Housing and cylinder of a pneumatic three-jaw gripper. Heights are from the base, radii from the axis.

- Adapter plate: M8 screws from either side and two 6 mm dowels, all on a 114 mm circle
- Bottom cover: Ø97.8, heights 5.5 to 10.9, on a 98 × 3 DIN 472 ring
- Piston: Ø95.7 with O-ring, sweeping 12.5 to 34
- Lever carrier: flange Ø91.8 from 34.5 to 41, sealed; spigot Ø81.9 up to 52.5; three M8 screws on a 45 mm circle and a 4 mm dowel
- Rod: Ø27.9, rising to 63.3
- Jaws: feet 26.9 × 8, underside at 57, sliding radially at 90, 210 and 330°; 16 mm thick levers reach up into them
- Top cover at 65, with six M8 screws on a 102 mm circle
- Two G1/8 ports; two 4 mm magnetic switches
- 8 bar inside; 140 mm across at most; light; 400 a year, no dies

Ø125 leaves 1.25 mm outside the mounting holes. 6061-T6 bar keeps it light and is not magnetic, so the switches can sense the piston through the wall.

All bores step down from the base: 98, 96, 92 and 82 mm. Bore and carrier seats can therefore be finished in one chucking and run true to each other. Edges that squeeze an O-ring on its way in have 20° cones. At the lower airway the bore opens to 97.4 mm, so the piston's seal does not scrape over the drilling.

Behind the switch grooves, 2.9 mm of wall is left at the bottom cover's seat: 0.8 × 49 / 2.9 = 13.5 MPa at 8 bar.

The levers rise through windows 18 mm wide, which leave unbroken lands of 4.5 mm on each side for the jaws. Grooves 0.8 mm deep in the guide floors store grease. The mounting pockets are 8 mm deep, so M8 cap heads sit flush with the top.

CAD program (CadQuery, mm):

```python
"""Body."""

import math
import cadquery as cq

JAW_ANGLES = (90, 210, 330)
MOUNT_ANGLES = (30, 150, 270)
EDGE = 0.3  # broken edges
LEAD = 0.5  # lead-in chamfers
CONE_L, CONE_ANGLE = 1.5, 20  # lead-in cone at every edge that squeezes an O-ring, to ISO 3601-2
CONE_SLOPE = math.tan(math.radians(CONE_ANGLE))
CONE = CONE_L * CONE_SLOPE
REAM_STOCK = 0.2
TAP_DRILL = {6: 5, 8: 6.8}
DRILL_POINT = 140
BODY_D, BODY_H = 125, 65
GUIDE_W, GUIDE_DEPTH = 27, 8
GUIDE_Z = BODY_H - GUIDE_DEPTH
MOUNT_PCD, MOUNT_HOLE = 114, 8.5  # three M8 cap screws (ISO 4762) from above
POCKET_W, POCKET_DEPTH = 15, 8
SWITCH_OFFSET = 17.6  # degrees from a mounting pocket
SWITCH_ANGLES = (MOUNT_ANGLES[2] + SWITCH_OFFSET, MOUNT_ANGLES[0] - SWITCH_OFFSET)
SWITCH_D, SWITCH_R, SWITCH_NECK = 4.2, 54, 3  # C-slot for 4 mm round magnetic switches
SWITCH_MOUTH_W, SWITCH_MOUTH_R = 5.5, 57
BASE_THREAD, BASE_THREAD_DEPTH, BASE_DRILL_DEPTH = 8, 14, 18
BASE_THREAD_ANGLES = (60, 180, 300)
BASE_DOWEL, BASE_DOWEL_DEPTH, BASE_DOWEL_ANGLES = 6, 10, (135, 315)  # 6 H7
PORT_D = 9.728
PORT_DRILL = 8.8
PORT_DEPTH, PORT_DRILL_DEPTH = 7.5, 9
PORT_SPOT_D, PORT_FACE = 15, 61.5
PORT_OPEN_Z, PORT_CLOSE_Z = 11.5, 34.3
AIRWAY_D, AIRWAY_END = 3, 46.5
WINDOW_W, WINDOW_END, POCKET_CORNER = 18, 39.5, 4  # a lever comes up through it with 1 mm to spare each side, and the jaw runs on the unbroken lands beside it
HEAD_WAY_D = 29  # clears the rod's head
GREASE_W, GREASE_DEPTH = 3, 0.8  # grooves in each guide's floor store grease and lead it to the lever
GREASE_END, GREASE_CROSS_R, GREASE_CROSS_L = 58, 50, 20  # always under the jaw
BORE, BORE_Z = 96, 36
FLANGE_SEAT_D, FLANGE_SEAT_Z = 92, 41.3  # takes the carrier's seal
SPIGOT_SEAT_D, CEILING_Z = 82, 52.5  # centres the carrier, which bears on the ceiling
BORE_FILLET = 0.8
SEAT_D, SEAT_Z = 98, 10.8  # takes the bottom cover, which stops on the bevelled step at its end, far enough in for the retaining ring to snap home
RELIEF_D, RELIEF_Z = 97.4, 12.4  # the piston's seal, 96.9 at most, passes the lower airway untouched on its way in, and works clear of the cone
RELIEF_CONE_Z = RELIEF_Z + (RELIEF_D - BORE) / 2 / CONE_SLOPE
CLIP_Z = 2.5
CLIP_GROOVE_D = 101.5
CLIP_GROOVE_W = 3.15
CLIP_GROOVE_Z = CLIP_Z + CLIP_GROOVE_W  # the unloaded flank, where the bottom seal's lead-in cone begins
DOWEL_D = 4
DOWEL_R = 33
DOWEL_HOLE = DOWEL_D + 0.05  # in the body
INNER_PCD, OUTER_PCD, OUTER_OFFSET = 45, 102, 22.5
SCREW_D = 8
SCREW_HOLE = 8.5
SCREW_THREAD_DEPTH, SCREW_DRILL_DEPTH = 17, 20


def polar(radius, angle):
    return radius * math.cos(math.radians(angle)), radius * math.sin(math.radians(angle))


def point_length(d):
    return d / 2 / math.tan(math.radians(DRILL_POINT / 2))


INNER_SPOTS = [polar(INNER_PCD / 2, a) for a in MOUNT_ANGLES]
OUTER_SPOTS = [polar(OUTER_PCD / 2, a + side * OUTER_OFFSET) for a in JAW_ANGLES for side in (-1, 1)]
DOWEL_SPOT = polar(DOWEL_R, MOUNT_ANGLES[2])


def revolved(points):
    """A solid of revolution about Z from its half section, as (radius, height) points."""
    return cq.Workplane("XZ").polyline(points).close().revolve(360, (0, 0, 0), (0, 1, 0))


def blind_hole(drill, drill_depth, size=None, depth=0, lead=EDGE):
    """A drilled hole down from z = 0 with its mouth chamfered, tapped or reamed to size over depth."""
    r = (size or drill) / 2
    step = [(r, -depth), (drill / 2, -depth)] if size else []
    mouth = [(r + lead, 0), (r, -lead)] if lead else [(r, 0)]
    return revolved([(0, 0), *mouth, *step, (drill / 2, -drill_depth), (0, -drill_depth - point_length(drill))])


def tapped_hole(size, depth, drill_depth):
    return blind_hole(TAP_DRILL[size], drill_depth, size, depth)


def cut_around(solid, tool, angles):
    """Cuts the tool, which lies along +X, at each angle about Z."""
    for angle in angles:
        solid = solid.cut(tool.rotate((0, 0, 0), (0, 0, 1), angle))
    return solid


r, bore, seat, relief, flange, spigot, way = (d / 2 for d in (BODY_D, BORE, SEAT_D, RELIEF_D, FLANGE_SEAT_D, SPIGOT_SEAT_D, HEAD_WAY_D))
barrel = revolved([
    (seat + CONE, 0), (r - LEAD, 0), (r, LEAD), (r, BODY_H - EDGE), (r - EDGE, BODY_H), (way, BODY_H), (way, CEILING_Z + LEAD), (way + LEAD, CEILING_Z),
    (spigot, CEILING_Z), (spigot, FLANGE_SEAT_Z + LEAD), (spigot + LEAD, FLANGE_SEAT_Z),
    (flange, FLANGE_SEAT_Z), (flange, BORE_Z + CONE_L), (flange + CONE, BORE_Z),
    (bore, BORE_Z), (bore, RELIEF_CONE_Z), (relief, RELIEF_Z), (relief, SEAT_Z + seat - relief),
    (seat, SEAT_Z), (seat, CLIP_GROOVE_Z + CONE_L), (seat + CONE, CLIP_GROOVE_Z),
    (CLIP_GROOVE_D / 2, CLIP_GROOVE_Z), (CLIP_GROOVE_D / 2, CLIP_Z), (seat, CLIP_Z), (seat, CONE_L)])
rounded = [(spigot, CEILING_Z), (flange, FLANGE_SEAT_Z), (bore, BORE_Z)]
barrel = (
    barrel.edges("%CIRCLE")
    .filter(lambda e: any(math.dist((e.radius(), e.Center().z), corner) < 0.01 for corner in rounded))
    .fillet(BORE_FILLET)
)
screw_hole = tapped_hole(SCREW_D, SCREW_THREAD_DEPTH, SCREW_DRILL_DEPTH)
base_hole = tapped_hole(BASE_THREAD, BASE_THREAD_DEPTH, BASE_DRILL_DEPTH)
dowel_hole = blind_hole(BASE_DOWEL - REAM_STOCK, BASE_DOWEL_DEPTH + 1, BASE_DOWEL, BASE_DOWEL_DEPTH)
port = blind_hole(PORT_DRILL, PORT_DRILL_DEPTH, PORT_D, PORT_DEPTH)
airway = blind_hole(AIRWAY_D, PORT_FACE - AIRWAY_END, lead=0)

# Jaw guides, with a lead-in along their top edges
wall = [(GUIDE_W / 2, GUIDE_Z), (GUIDE_W / 2, BODY_H - LEAD), (GUIDE_W / 2 + LEAD, BODY_H)]
guide = cq.Workplane("YZ").polyline([*wall, *[(-y, z) for y, z in reversed(wall)]]).close().extrude(BODY_D)
body = cut_around(barrel, guide, JAW_ANGLES)

# Windows for the levers
window = (
    cq.Workplane("XY", origin=(0, 0, CEILING_Z))
    .box(WINDOW_END, WINDOW_W, BODY_H, centered=(False, True, False))
    .edges("|Z").fillet(POCKET_CORNER)
)
body = cut_around(body, window, JAW_ANGLES)

# Grease grooves
grease = (
    cq.Workplane("XY", origin=(0, 0, GUIDE_Z))
    .moveTo(GREASE_END / 2, 0).slot2D(GREASE_END + GREASE_W, GREASE_W).extrude(-GREASE_DEPTH)
    .moveTo(GREASE_CROSS_R, 0).slot2D(GREASE_CROSS_L + GREASE_W, GREASE_W, 90).extrude(-GREASE_DEPTH)
)
body = cut_around(body, grease, JAW_ANGLES)

# The outer screws hold in the body; the inner ones and the dowel pass through to the carrier
for x, y in OUTER_SPOTS:
    body = body.cut(screw_hole.translate((x, y, BODY_H)))
body = (
    body.copyWorkplane(cq.Workplane("XY", origin=(0, 0, BODY_H)))
    .pushPoints(INNER_SPOTS)
    .cskHole(SCREW_HOLE, SCREW_HOLE + 2 * EDGE, 90, depth=BODY_H - CEILING_Z)
)
ceiling = cq.Plane(origin=(*DOWEL_SPOT, CEILING_Z), xDir=(1, 0, 0), normal=(0, 0, -1))
body = (
    body.copyWorkplane(cq.Workplane(ceiling))
    .pushPoints([(0, 0)])
    .cskHole(DOWEL_HOLE, DOWEL_HOLE + 2 * LEAD, 90, depth=BODY_H - CEILING_Z)
)

# Mounting pockets and holes
pocket = (
    cq.Workplane("XY", origin=(0, 0, BODY_H))
    .moveTo(MOUNT_PCD / 2 + POCKET_W / 2, 0).slot2D(2 * POCKET_W, POCKET_W).extrude(-POCKET_DEPTH)
)
body = cut_around(body, pocket, MOUNT_ANGLES)
pocket_z = BODY_H - POCKET_DEPTH
mount_hole = revolved([
    (0, 0), (MOUNT_HOLE / 2 + EDGE, 0), (MOUNT_HOLE / 2, EDGE),
    (MOUNT_HOLE / 2, pocket_z - EDGE), (MOUNT_HOLE / 2 + EDGE, pocket_z), (0, pocket_z)])
body = cut_around(body, mount_hole.translate((MOUNT_PCD / 2, 0, 0)), MOUNT_ANGLES)

# Switch grooves
neck = cq.Workplane("XY", origin=(SWITCH_R, 0, 0)).box(r - SWITCH_R, SWITCH_NECK, BODY_H, centered=(False, True, False))
mouth = cq.Workplane("XY", origin=(SWITCH_MOUTH_R, 0, 0)).box(r - SWITCH_R, SWITCH_MOUTH_W, BODY_H, centered=(False, True, False))
switch_groove = cq.Workplane("XY").moveTo(SWITCH_R, 0).circle(SWITCH_D / 2).extrude(BODY_H).union(neck).union(mouth)
body = cut_around(body, switch_groove, SWITCH_ANGLES)

# Base threads and dowel holes
for hole, angles in ((base_hole, BASE_THREAD_ANGLES), (dowel_hole, BASE_DOWEL_ANGLES)):
    body = cut_around(body, hole.rotate((0, 0, 0), (1, 0, 0), 180).translate((MOUNT_PCD / 2, 0, 0)), angles)

# Air ports: the lower opens the jaws, the upper closes them
port_spot = cq.Workplane("XY").circle(PORT_SPOT_D / 2).extrude(PORT_DEPTH)
for z in (PORT_OPEN_Z, PORT_CLOSE_Z):
    for tool in (port_spot, port, airway):
        body = body.cut(tool.rotate((0, 0, 0), (1, 0, 0), -90).translate((0, PORT_FACE, z)))

result = body
```
